When the operator winds a manipulator's stage right down, something solid must stop it before the bellows is overpressed. That is this part's job.

It stands on a steel foot, directly under the vertical lead screw. Take the foot's top face and the screw's axis as datum. The foot has a 19.05 mm seat there, 5 mm deep, with a hole for an M8 screw from below. The bronze lead nut must stop with its lower end at 54.3 mm. That end is 21.9 mm across; three screw heads stand 1 mm higher, on a 28.5 mm circle. The 12.7 mm lead screw hangs 5.1 mm out of the nut at that point and must stay free.

Allow 610 N: the stage's 230 N, and about 380 N from 0.5 N m on the knob. Sliding sleeves pass on both sides, 17.8 mm from the axis. The unit weighs 8 kg at most and is baked at 200 °C. Build 100 a year.

A plain column does this, turned from aluminium bar and anodised. It weighs about 70 g; steel would weigh about 200 g and add nothing, as the load is small.

The body is 25.4 mm across and 54.3 mm long, which puts the nut's stop at the right height. It clears the sleeves by 5 mm. A bore of 14 mm, 10 mm deep, lets the screw's end hang free, with 0.65 mm round it and 4.9 mm below. The nut lands on the ring between this bore and its own chamfered edge at 20.9 mm. That is 190 mm², so 610 N gives about 3 MPa. The nut's screw heads overlap the post's rim but stay 1 mm above it.

Below, an 18.95 mm pilot centres the post in the foot. It is 4 mm long in a 5 mm seat, so the wide shoulder bears and sets the height. An M8 thread, 17 mm deep, takes the screw from below.

CAD program (FreeCAD, mm):

```python
"""Stop post. The lead nut lands on it at the bottom of the stroke; the screw's end hangs free in its bore."""

import math

import FreeCAD as App
import Part
from FreeCAD import Vector

PLATE = 12.7
EDGE, BREAK = 0.5, 0.3  # chamfers on flanges and shafts, and on seats and small pieces
DRILL_POINT = 140
PITCH = {3: 0.5, 4: 0.7, 5: 0.8, 6: 1.0, 8: 1.25}
FOOT_Z = 0.5
FOOT_T = 19
FOOT_TOP = FOOT_Z + FOOT_T
FOOT_SEAT = 5
ROD_D = 19.05
ROD_TAP = 17
CARRIAGE_TOP = 94.5
NUT_PLAY = 0.1
NUT_FLANGE_T = 4
NUT_TAIL = 4
NUT_L = PLATE + NUT_FLANGE_T + NUT_TAIL
NUT_Z = CARRIAGE_TOP - NUT_L
POST_D, POST_BORE, POST_BORE_DEPTH = 25.4, 14, 10  # lower stop
POST_L, POST_PILOT_D, POST_PILOT_L = NUT_Z - FOOT_TOP, ROD_D - NUT_PLAY, FOOT_SEAT - 1
UP = Vector(0, 0, 1)
DOWN = Vector(0, 0, -1)


def drill(part, place, way, d, depth):
    return part.cut(Part.makeCylinder(d / 2, depth, place, way))


def countersink(part, place, way, d):
    return part.cut(Part.makeCone(d / 2, d / 4, d / 4, place, way))


def tap_blind(part, place, way, size, depth):
    """A thread at its major diameter; the tap drill goes three pitches deeper."""
    part = drill(part, place, way, round(size - PITCH[size], 1), depth + 3 * PITCH[size])
    return drill(part, place, way, size, depth)


def tap_end(part, z, way, size):
    """A countersunk thread in the end of a rod."""
    place = Vector(0, 0, z)
    part = tap_blind(part, place, way, size, ROD_TAP)
    part = countersink(part, place, way, size + 2 * BREAK)
    core_r = round(size - PITCH[size], 1) / 2
    bottom = place + way * (ROD_TAP + 3 * PITCH[size])
    return part.cut(Part.makeCone(core_r, 0, core_r / math.tan(math.radians(DRILL_POINT / 2)), bottom, way))


def rims(part, d):
    """The circular edges of that diameter."""
    edges = [e for e in part.Edges if isinstance(e.Curve, Part.Circle) and abs(2 * e.Curve.Radius - d) < 1e-3]
    return sorted(edges, key=lambda e: e.CenterOfMass.z)


post = Part.makeCylinder(POST_D / 2, POST_L)
post = post.fuse(Part.makeCylinder(POST_PILOT_D / 2, POST_PILOT_L, Vector(0, 0, 0), DOWN)).removeSplitter()
post = post.makeChamfer(EDGE, [*rims(post, POST_D), rims(post, POST_PILOT_D)[0]])
post = drill(post, Vector(0, 0, POST_L), DOWN, POST_BORE, POST_BORE_DEPTH)
post = tap_end(post, -POST_PILOT_L, UP, 8)

result = post
Part.show(result)
```
